This board carries the terminals of a three-phase motor, inside its earthed aluminium box. We need 5,000 a year. The motor runs continuously in halls up to 40 °C, on 400 V or 230 V.

Six brass M4 hexagon screws serve as studs: 16 mm long, heads 7 mm across flats and 2.8 mm high. Hold them heads down, insulated and firm against a spanner on the nuts.

The datum is midway between two bosses tapped M4 at y = ±24.5, with z = 0 on their tops. The studs stand at x = ±7.5 and y = -15, 0 and 15. Terminals, 9 mm washers, links and nuts stack up to 11.4 mm high, clamped straight onto the board.

Leads rise beyond x = ±15. The end walls are at y = ±29, but at -26.5 beyond x = 10. Earthed screw heads reach z = -2; the lid is at z = 31.8.

A nut on each stud clamps its terminal to the board. A plastic that creeps when warm would let those contacts slacken, so I use BMC, a polyester thermoset that also insulates. It is pressed in a die round the stud heads, and their hexagons then cannot turn under the spanner.

The studs set the height. With 4 mm of compound over the heads, 12 mm of thread stands clear for the 11.4 mm stack. The heads take 2.8 mm, and 2.2 mm below them insulates them from the earthed screws underneath. That makes 9 mm.

The body is 28 x 43 mm. It leaves at least 2.3 mm of compound beside every head and keeps clear of the leads. 

Two ears, 11 mm wide and 4 mm thick, reach the bosses. Recesses of 8.6 mm in the body's ends clear the 8 mm heads of M4 screws there. The sides have 1.2° of draft to leave the die.

The model, in build123d:

```python
"""Terminal board. The heads of the six studs are moulded in."""

import math
from build123d import *

DRAFT = 1.2
DIE_DRAFT = 2
CLEAR = {4: 4.5, 5: 5.5, 6: 6.6, 8: 9}  # ISO 273 holes
HEX_HEADS = {4: (7, 2.8), 5: (8, 3.5), 6: (10, 4)}
BOARD_U, BOARD_V = -9, 24.5  # the board's offset along the box, which board_studs takes off again, and the bosses' distance from the datum
BOARD, BOARD_H, BOARD_EAR, STUD_SEAT = (28, 43), 9, (11, 57, 4), 5
STUD_PITCH = 15
STUD_L = 16
STUDS = [(BOARD_U + side * STUD_PITCH / 2, i * STUD_PITCH) for side in (1, -1) for i in (-1, 0, 1)]  # U1 V1 W1, W2 U2 V2


def tan(degrees):
    return math.tan(math.radians(degrees))


def polar(radius, degrees):
    return radius * math.cos(math.radians(degrees)), radius * math.sin(math.radians(degrees))


def outline(corners):
    """A face through (u, v) or (u, v, radius)."""
    points = [corner[:2] for corner in corners]
    clockwise = sum(a[0] * b[1] - a[1] * b[0] for a, b in zip(points, points[1:] + points[:1])) < 0
    with BuildSketch() as face:
        Polygon(*points[::-1 if clockwise else 1], align=None)
        for u, v, *radius in corners:
            if radius:
                fillet(face.vertices().sort_by_distance((u, v, 0))[0], *radius)
    return face.sketch


def prism(corners, start, end, taper=0):
    """An outline extruded along z, narrowing by the taper."""
    with BuildPart() as solid:
        with BuildSketch(Plane.XY.offset(start)):
            add(outline(corners))
        extrude(amount=end - start)
        if taper:
            draft(solid.faces().filter_by(Plane.XY, reverse=True), Plane.XY.offset(start), taper)
    return solid.part


def oblong(u0, u1, v0, v1, *radius):
    return [(u0, v0, *radius), (u1, v0, *radius), (u1, v1, *radius), (u0, v1, *radius)]


def centred(size, *radius):
    return oblong(-size[0] / 2, size[0] / 2, -size[1] / 2, size[1] / 2, *radius)


def turned(profile):
    """A solid of revolution about z through (r, z) or (r, z, radius)."""
    with BuildPart() as solid:
        with BuildSketch(Plane.XZ):
            add(outline(profile))
        revolve(axis=Axis.Z)
    return solid.part


def tube(bore, outside, start, end):
    return turned(oblong(bore / 2, outside / 2, start, end))


def boss(d, height, taper=DIE_DRAFT):
    """A drafted boss on z = 0, d across at its top."""
    return turned([(0, 0), (d / 2 + abs(height) * tan(taper), 0), (d / 2, height), (0, height)])


def board_studs():
    return [Pos(u - BOARD_U, v, STUD_SEAT) * Rot(X=180) * make_screw(4, STUD_L, "hex") for u, v in STUDS]


def hexagon(across, start, end):
    return prism([polar(across / math.sqrt(3), a) for a in range(0, 360, 60)], start, end)


def make_screw(d, length, head):
    with BuildPart() as screw:
        add(tube(0, d, -length, 0))
        if head == "hex":  # ISO 4017
            add(hexagon(HEX_HEADS[d][0], 0, HEX_HEADS[d][1]))
        elif head == "socket":  # ISO 4762
            add(tube(0, 1.7 * d, 0, d))
            add(hexagon(0.8 * d, 0.45 * d, d), mode=Mode.SUBTRACT)
        else:  # ISO 7045
            add(turned([(0, 0), (d, 0), (d, 3.1, 1.7), (0, 3.1)]))
            add([prism(centred(size), 1.3, 3.1) for size in ((4.4, 1), (1, 4.4))], mode=Mode.SUBTRACT)
    return screw.part


*ears, ear_h = BOARD_EAR
with BuildPart() as board:
    add([prism(centred(BOARD, 3), 0, BOARD_H, DRAFT), prism(centred(ears, 4), 0, ear_h, DRAFT)])
    with Locations((0, -BOARD_V), (0, BOARD_V)):
        add([boss(CLEAR[4], ear_h, 1), Pos(Z=BOARD_H) * boss(8.6, ear_h - BOARD_H)], mode=Mode.SUBTRACT)
    add(board_studs(), mode=Mode.SUBTRACT)

result = board.part
```
